Two vertical thrusters of an inspection vehicle draw water through a well in a painted foam block. The foam is soft, and flotsam or a boathook would break its skin. Protect the wall of that well.

The well is 146 mm along x and 276 mm along y, with 72 mm corner radii, centred at x = 333, y = 0. It runs from z = 240 to the block's top at z = 339. From about x = 346 forward the top curves gently down. Nothing may stand above the block's surface, where lines are dragged across.

The two propellers are 126 mm in diameter, and the passage must stay larger than both discs together. Their motors, 62 mm in diameter and leaning 20° from upright, stand up into the well from below, to about z = 278. At z = 240 they reach out to y = 131 on either side. The part is bonded in for life and sees sea water, sunlight and light knocks, with no other load. Twenty a year.

A thin sleeve that follows the well is all this needs. Printing it in PA12 powder gives the long rounded shape in one closed piece, with no seam for water to lift and no forming tool.

The outside is 0.2 mm smaller than the well on each side, which leaves a film for the glue if the print is true to size. Powder printing holds about 0.3 %, which is 0.8 mm over this length, so a liner can come out longer than the well. Try each one dry, and sand the foam where it binds before gluing. The wall is 2.3 mm. It needs no stiffness of its own, because the foam backs it everywhere.

Inside, 141 x 271 mm remain, about 341 cm². The two leaning motors take 64 cm² of that and leave 277 cm². The two propeller discs add up to 249 cm², so the liner does not throttle them. At its lower edge the liner clears each motor by about 4 mm.

Its upper edge follows the block's top 1 mm below the surface, including the start of the slope at the front. A dragged line then meets the block's painted edge and cannot catch the liner. The lower edge is flush with the block's underside at z = 240.

The part in FreeCAD (millimetres):

```python
"""Fore liner."""

import FreeCAD as App
import Part
from FreeCAD import Vector

INSIDE = 215  # middle of the vehicle to a plate's inner face
SHELF_TOP = 178
DECK = 339
FORE_X, FORE_UNDER, FORE_SLOPE, FORE_NOSE = (111, 615), 240, 400, 292
FORE_WELL = (146, 276)
LINER_T = 2.5
WELL_X = 333


def fore_well(inset=0.0):
    length, width = FORE_WELL[0] - 2 * inset, FORE_WELL[1] - 2 * inset
    box = Part.makeBox(length, width, DECK - FORE_UNDER,
                       Vector(WELL_X - length / 2, -width / 2, FORE_UNDER))
    upright = [e for e in box.Edges if e.BoundBox.ZLength > 1]
    return box.makeFillet(FORE_WELL[0] / 2 - 1 - inset, upright)


def fore_deck(drop=0.0):
    points = [(FORE_X[0], SHELF_TOP), (FORE_X[1], SHELF_TOP), (FORE_X[1], FORE_NOSE - drop),
              (FORE_SLOPE, DECK - drop), (FORE_X[0], DECK - drop)]
    profile = Part.makePolygon([Vector(x, -INSIDE, z) for x, z in points + points[:1]])
    deck = Part.Face(profile).extrude(Vector(0, 2 * INSIDE, 0))
    bend = Vector(FORE_SLOPE, 0, DECK - drop)
    return deck.makeFillet(500, [e for e in deck.Edges if e.CenterOfMass.distanceToPoint(bend) < 0.01])


liner = fore_well(0.2).cut(fore_well(LINER_T))
liner = liner.common(fore_deck(1))

result = liner.removeSplitter()
Part.show(result)
```
